The core and coils of a power transformer, an estimated 36 t, are lowered by crane into the tank and stand there on three feet, one under each limb.
- The tank is 1,794 mm wide inside.
- Across the tank, from the limb's centre: the core, an estimated 25 t, rests on a pad out to 298 mm each side. Two hollow clamp beams stand on the foot from 314 to 514 mm.
- When lifted, the feet hang from those beams and carry the core between them.
- Two pins welded onto the floor, 80 mm across with tips coned to 40 mm, stand 600 mm either side of the middle foot's centre. They must guide it down and then hold it. With the top held too, a 3 g shock along the tank puts 265 kN on each.
- The outer feet have no pins.
- Oil to 100 C. 180 a year.

The foot bends hardest in the air. Hanging from the clamp beams, it carries a third of the core, 82 kN, over the 628 mm between them. A plate 250 mm wide and 40 mm thick then bears 82,000 x 628 / 8 / (250 x 40² / 6) = 97 N/mm², which mild steel takes. It is plasma-cut and welded under the beams.

At 1,400 mm long it reaches past both pins and stays 197 mm from each wall. One pin gets an 84 mm hole, which fixes the position to 2 mm each way. The other gets a slot 84 mm wide and 104 mm long across the tank, so the pins' spacing may be some 10 mm out and the foot still drops. Bevelled underneath, the openings take in the coned tips even when the load hangs about 35 mm off.

A fillet weld of some 12 mm runs round each pin. Square-edged openings would leave it only 2 mm of room, and the middle foot would stand on the welds and not on the floor. So the hole and the slot have a 15 mm bevel at 45 degrees round their lower edges, which clears the weld by 3 mm even when the pin touches one side.

In a shock each pin bears on the 25 mm of plate above the bevel, with 265,000 / (80 x 25) = 133 N/mm², which mild steel takes.

All three feet are cut alike, and the outer two leave their openings empty.

CAD program (build123d, mm):

```python
"""Core foot."""

from functools import cache
from build123d import *

RIGHT = (1, 0, 0)
BACK = (0, 1, 0)
UP = (0, 0, 1)
PLATE_R = 25
FOOT_X = 700
FOOT_W = 250
FOOT_T = 40
LOCATOR_X = 600
LOCATOR_HOLE, LOCATOR_SLOT = 84, 104  # the middle foot drops over two pins, by a hole and a slot
LOCATOR_BEVEL = 15  # under the foot, clear of the weld round each pin
ADD = Mode.ADD
CUT = Mode.SUBTRACT


def rect(u0, u1, v0, v1, r=0):
    """A rectangle, with corners of radius r."""
    with BuildSketch() as s:
        with Locations(((u0 + u1) / 2, (v0 + v1) / 2)):
            Rectangle(abs(u1 - u0), abs(v1 - v0))
        if r:
            fillet(s.vertices(), r)
    return s.sketch


def prism(sketch, axis, a, b, mode=ADD):
    """Extrudes a sketch from a to b along an axis. Its u and v are y and z for "x", x and z for "y", x and y for "z"."""
    plane, way = {"x": (Plane.YZ.offset(a), RIGHT), "y": (Plane.XZ.offset(-a), BACK), "z": (Plane.XY.offset(a), UP)}[axis]
    extrude(plane.location * sketch, amount=b - a, dir=way, mode=mode)


def rounds(d, axis, a, b, places=((0, 0),), mode=ADD):
    with BuildSketch() as s:
        with Locations(*places):
            Circle(d / 2)
    prism(s.sketch, axis, a, b, mode)


def holes(d, axis, a, b, places=((0, 0),)):
    rounds(d, axis, a, b, places, CUT)


@cache
def make_core_foot():
    with BuildPart() as p:
        with BuildSketch():
            add(rect(-FOOT_X, FOOT_X, -FOOT_W / 2, FOOT_W / 2, PLATE_R))
            with Locations((LOCATOR_X, 0)):
                SlotOverall(LOCATOR_SLOT, LOCATOR_HOLE, mode=CUT)
        extrude(amount=FOOT_T)
        holes(LOCATOR_HOLE, "z", 0, FOOT_T, [(-LOCATOR_X, 0)])
        chamfer(p.faces().sort_by(Axis.Z)[0].inner_wires().edges(), LOCATOR_BEVEL)
    return p.part


result = make_core_foot()
```
